When a drone's arm is pushed into its cast socket, its electric plug must meet a mate that floats by 0.5 mm each way. This part holds that mate; 240 a year. Measure outward from the plane where the arm's inner end stops; this part is that stop. The casting's bore is 50 mm across down to 5 mm behind that plane. Behind it a cast way of 48 mm runs on, with a flat 22 mm from the axis, and widens 10 mm behind the plane. The arm's end is a tube with a 47.8 mm bore. The electric socket is 24 x 16 mm, snaps into a 2 mm wall, and its front must stand 20 mm out, with its 2 mm flange on the wall. Mating pushes with about 60 N. Cables leave to the rear.

The plug sits deep in the arm, so its mate has to stand on a stalk that the arm slides over. The part is a thin cup with a rectangular opening, sintered in PA12 standing on its rim.

A rim of 49.8 mm, 5 mm thick, sits on the step between bore and cast way. The 60 N press on about 70 mm² of that step, or 0.9 MPa, so the bond only has to hold the part in place when the arm is pulled. The arm's end stops on the rim's front, so a harder push goes the same way: 300 N would bring 4.3 MPa on the step, which PA12 bears easily. A 47.2 mm spigot reaches 4 mm into the cast way, short of where it widens. Its flat, 21.6 mm from the axis, clocks the electric socket.

The stalk tapers from 43.8 to 39.8 mm. This leaves 2 mm round it at the root and more at the tip, where the arm arrives. The end wall is 2 mm thick at 18 mm out, and its 25 x 17 mm opening gives the float. The cup is open behind for the cables.

The model, in CadQuery:

```python
"""Socket carrier. Seats on the floor of the casting's bore, clocked by its flat; the socket floats in the end of its stalk."""

import cadquery as cq

GLUE = 0.1  # bond line
PLAY = 0.2  # half the gap between the spigot and the cast way
SOCKET_D = 50
CORE_D = 48
CORE_FLAT = 22
CARRIER_RIM = 5
COUPLING_BORE = 47.8
PLUG_WIDTH = 24
PLUG_HEIGHT = 16
PLUG_AT = 20
PLUG_FLOAT = 0.5
PLUG_FLANGE = 2
CARRIER = 1.5

rim, spigot, stalk, face = SOCKET_D / 2 - GLUE, CORE_D / 2 - 2 * PLAY, COUPLING_BORE / 2 - 2, PLUG_AT - PLUG_FLANGE

# (x, radius), revolved about the x axis
profile = [
    (face, 0),
    (face, stalk - 2),
    (0, stalk),
    (0, rim),
    (0.6 - CARRIER_RIM, rim),
    (-CARRIER_RIM, rim - 0.6),
    (-CARRIER_RIM, spigot),
    (-CARRIER_RIM - 3, spigot),
    (-CARRIER_RIM - 4, spigot - 1),
    (-CARRIER_RIM - 4, stalk - CARRIER),
    (0, stalk - CARRIER),
    (face - 2, stalk - 2 - CARRIER),
    (face - 2, 0),
]

plug_opening = cq.Workplane("YZ").rect(PLUG_WIDTH + 2 * PLUG_FLOAT, PLUG_HEIGHT + 2 * PLUG_FLOAT).extrude(face)
spigot_flat = cq.Workplane("XY", origin=(-3 * CARRIER_RIM, 0, CORE_FLAT - 2 * PLAY)).box(
    2 * CARRIER_RIM, 2 * CORE_D, CORE_D, centered=(False, True, False)
)

carrier = (
    cq.Workplane("XY")
    .polyline(profile)
    .close()
    .revolve(360, (0, 0, 0), (1, 0, 0))
    .cut(plug_opening)
    .cut(spigot_flat)
)

result = carrier
```
